- Job: first gear on the small motors of a floor-cleaning robot. One design serves both wheel drives and both side brush drives.
- Datum: the motor's front face, z = 0, on the shaft's axis.
- Shaft: 2 mm, knurled up to 2.02 mm from z = 2.3 to 6.3, ending at z = 7. The motor's boss reaches z = 1.7.
- Mating wheels: module 0.5, 20° pressure angle, profile shift -0.35 modules, face from z = 2.7 to 5.7. The wheel drive has 48 teeth at 15 mm centres, the brush drive 66 teeth at 19.5 mm.
- Load: 0.013 N m at the wheel motor's current limit, at up to 6,000 rpm, both ways.
- Greased, in a closed case.
- 400,000 a year.

Both centre distances give the same answer: 12 teeth at module 0.5. Twelve standard teeth would be undercut, since 20° teeth need a shift of at least (17 - 12) / 17 = 0.29. I use +0.35, which also balances the wheels' -0.35 and keeps the centres standard.

The tooth force is 0.013 / 0.003 = 4.3 N. Over a 3 mm face that bends the teeth to about 10 MPa, so strength doesn't choose the material. Free-cutting brass does: it hobs cleanly and quickly from bar, and it grips a knurled shaft where a plastic pinion this small could creep loose.

The bore is 2 mm, so the knurl gives 0.02 mm of press. Between the 5.1 mm root circle and the bore, 1.55 mm of metal remains to carry it. The gear is 4 mm long, from z = 2.3 to 6.3. It overlaps the wheels' faces on both sides, so small errors in pressing depth cost no tooth contact.

CAD program (build123d, mm):

```python
"""Pinion."""

from math import acos, cos, degrees, hypot, pi, radians, sin, tan
from build123d import *

DRAFT = 0.6
WHEEL_TRAIN = [(0.5, 12, 48), (0.6, 12, 48), (0.8, 12, 48)]
SHIFT, BACKLASH = 0.35, 0.16  # in modules
MOTOR_SHAFT_D = 2
PINION_Z = (2.3, 6.3)  # heights in a gear case count from the motor's face


def polar(r, angle, x=0.0, y=0.0):
    return x + r * cos(radians(angle)), y + r * sin(radians(angle))


def path(*steps):
    """A face whose edge runs straight to each (x, y), or on an arc by ((through), (to))."""
    here, edges = steps[0], []
    for step in (*steps[1:], steps[0]):
        curved = isinstance(step[0], tuple)
        there = step[1] if curved else step
        if hypot(there[0] - here[0], there[1] - here[1]) > 1e-6:
            edges.append(Edge.make_three_point_arc(here, *step) if curved else Edge.make_line(here, there))
        here = there
    return Face(Wire(edges))


def disc(d, x=0, y=0):
    return Face(Wire.make_circle(d / 2, Plane((x, y, 0))))


def discs(d, points):
    return [disc(d, *p) for p in points]


def spur(module, teeth, shift, gap_first=False):
    """Involute teeth of 20 degrees, with a tooth (or a gap) on +x."""
    pitch = module * teeth / 2
    base, tip, root = pitch * cos(radians(20)), pitch + module * (1 + shift), pitch - module * (1.25 - shift)
    involute = lambda r: tan(acos(base / r)) - acos(base / r)
    thick = (pi / 2 + 2 * shift * tan(radians(20)) - BACKLASH / 2) / teeth
    half = lambda r: degrees(thick + involute(pitch) - involute(max(r, base)))
    foot, steps = max(root, base), []
    middle = (foot + tip) / 2
    for k in range(teeth):
        at = 360 * (k + gap_first / 2) / teeth
        flank = lambda r, side: polar(r, at + side * half(r))
        steps += [flank(root, -1), flank(foot, -1), (flank(middle, -1), flank(tip, -1)), flank(tip, 1), (flank(middle, 1), flank(foot, 1)), flank(root, 1)]
    return path(*steps)


def drafted(sketch, start, end, draft=DRAFT, on=Plane.XY):
    """Solids that have the sketch's size at start and narrow toward end."""
    solids = []
    for face in (f for s in (sketch if isinstance(sketch, list) else [sketch]) for f in s.faces()):
        solid = Solid.extrude(Pos(Z=start) * face, (0, 0, end - start))
        if draft:
            sides = [f for f in solid.faces() if abs(f.normal_at().Z) < 0.01]
            solid = solid.draft(sides, Plane((0, 0, start), z_dir=(0, 0, end - start)), draft)
        solids.append(on.location * solid)
    return solids


def pad(sketch, start, end, draft=DRAFT, on=Plane.XY):
    add(drafted(sketch, start, end, draft, on))


def pocket(sketch, start, end, draft=DRAFT, on=Plane.XY):
    add(drafted(sketch, start, end, draft, on), mode=Mode.SUBTRACT)


def holes(d, points, start, end, on=Plane.XY):
    pocket(discs(d, points), start, end, 0, on)


bore = MOTOR_SHAFT_D

module, teeth, _ = WHEEL_TRAIN[0]
with BuildPart() as gear:
    pad(spur(module, teeth, SHIFT), *PINION_Z, 0)
    holes(bore, [(0, 0)], *PINION_Z)

result = gear.part
```
